A spur wheel turns the outermost of three concentric shafts in a robot's elbow.
- Pinion: 29 teeth, module 2.5, 20° pressure angle, 145 mm from the shaft's axis. Taking the wheel's rear tooth face as 0, the pinion's teeth run from -2 to 22 mm.
- Hollow shaft: 60 mm seat from 13 mm to a shoulder at 52 mm, with a key 8 x 7 x 25 centred at 37 mm. A groove from 15.9 to 18 mm takes a 60 x 2 circlip, which holds the wheel against the shoulder.
- Another wheel of about the same diameter turns on an inner shaft close behind: its rim ends at -8 mm, but its 58 mm hub reaches forward to 10 mm.
- Peak torque 99 N m, reversing at every move, in grease.
- Quantity: 60 a year.

Centre distance and pinion fix the teeth: 2 x 145 / 2.5 - 29 = 87, for a ratio of 3. They are 20 mm wide, so the pinion overlaps by 2 mm on each side.

The hub behind reaches into this wheel's own plane. The wheel is therefore dished: a recess 80 mm wide and 18 mm deep clears that hub by 11 mm all round, and leaves room for a circlip on the shaft. The 60 mm bore begins at the recess's floor and runs forward to the shoulder at 52 mm, in a hub of 100 mm.

At 99 N m the tooth force is 99 / 0.10875 = 910 N, and the key presses on the hub with 3,300 / (3 x 17) = 65 MPa. Both are modest, so 42CrMo4 tempered before cutting is enough. The blank is turned, the keyway broached and the bore ground. The teeth are hobbed last, true to the finished bore, with no quench afterwards to distort them.

The model, in FreeCAD:

```python
"""J4 wheel."""

import math
import FreeCAD as App
import Part
from FreeCAD import Vector


def polar(radius, angle):
    return radius * math.cos(math.radians(angle)), radius * math.sin(math.radians(angle))


BACKLASH = 0.05
KEYS = {6: (6, 3.5, 2.8), 8: (7, 4, 3.3), 10: (8, 5, 3.3), 12: (8, 5, 3.3)}  # DIN 6885 by width: height, depth in the shaft, depth in the hub
J4_WHEEL_AT = 223
J4_HUB_AT = 241
WHEEL_TEETH = (2.5, 87, 0, 20)  # module, count, z0, z1
J4_WHEEL = [(60, J4_HUB_AT - J4_WHEEL_AT, 0.5), (80, J4_HUB_AT - J4_WHEEL_AT), (80, 0, 0.5), (222.5, 0, 1), (222.5, 20, 1), (100, 20), (100, 52, 1), (60, 52, 0.5)]


def turned(profile):
    """A solid of revolution through (diameter, z, chamfer)."""
    corners = [(Vector(d / 2, 0, z), size[0] if size else 0) for d, z, *size in profile]
    points = []
    for (before, _), (here, size), (after, _) in zip(corners[-1:] + corners[:-1], corners, corners[1:] + corners[:1]):
        if size:
            points.append(here + (before - here).normalize() * size)
            points.append(here + (after - here).normalize() * size)
        else:
            points.append(here)
    half = Part.Face(Part.makePolygon(points + points[:1]))
    return half.revolve(Vector(0, 0, 0), Vector(0, 0, 1), 360)


def hub_keyway(bore, width, z0, z1):
    return Part.makeBox(bore / 2 + KEYS[width][2], width, z1 - z0, Vector(0, -width / 2, z0))


def flank(module, count):
    """Radius and half the tooth's angle, from root to tip, of a 20 degree involute."""
    pitch = module * count / 2
    base, root = pitch * math.cos(math.radians(20)), pitch - 1.25 * module
    roll = lambda r: math.tan(a := math.acos(min(base / r, 1))) - a
    radii = [root + 2.25 * module * k / 6 for k in range(7)]
    return [(r, math.degrees((math.pi * module / 2 - BACKLASH) / (2 * pitch) + roll(pitch) - roll(r))) for r in radii]


def spline(points):
    curve = Part.BSplineCurve()
    curve.interpolate(points)
    return curve.toShape()


def tooth_gaps(module, count, z0, z1):
    """The gaps between spur teeth, one of the teeth on +x."""
    side = flank(module, count)
    rise = [Vector(*polar(r, a), z0) for r, a in side]
    fall = [Vector(*polar(r, 360 / count - a), z0) for r, a in side]
    mouth = Part.makePolygon([rise[-1], rise[-1] * 2 - rise[-2], fall[-1] * 2 - fall[-2], fall[-1]])
    root = Part.LineSegment(fall[0], rise[0]).toShape()
    wire = Part.Wire([spline(rise)] + mouth.Edges + [spline(fall), root])
    gap = Part.Face(wire).extrude(Vector(0, 0, z1 - z0))
    return [gap.rotated(Vector(0, 0, 0), Vector(0, 0, 1), 360 / count * i) for i in range(count)]


blank = J4_WHEEL
teeth = WHEEL_TEETH
key = 8

# The seam of the turned faces lies in a tooth gap and in the keyway
gear = turned(blank).rotated(Vector(0, 0, 0), Vector(0, 0, 1), 180 / teeth[1])
gear = gear.cut(tooth_gaps(*teeth))
gear = gear.cut(hub_keyway(blank[0][0], key, 0, blank[-1][1]))

result = gear
Part.show(result)
```
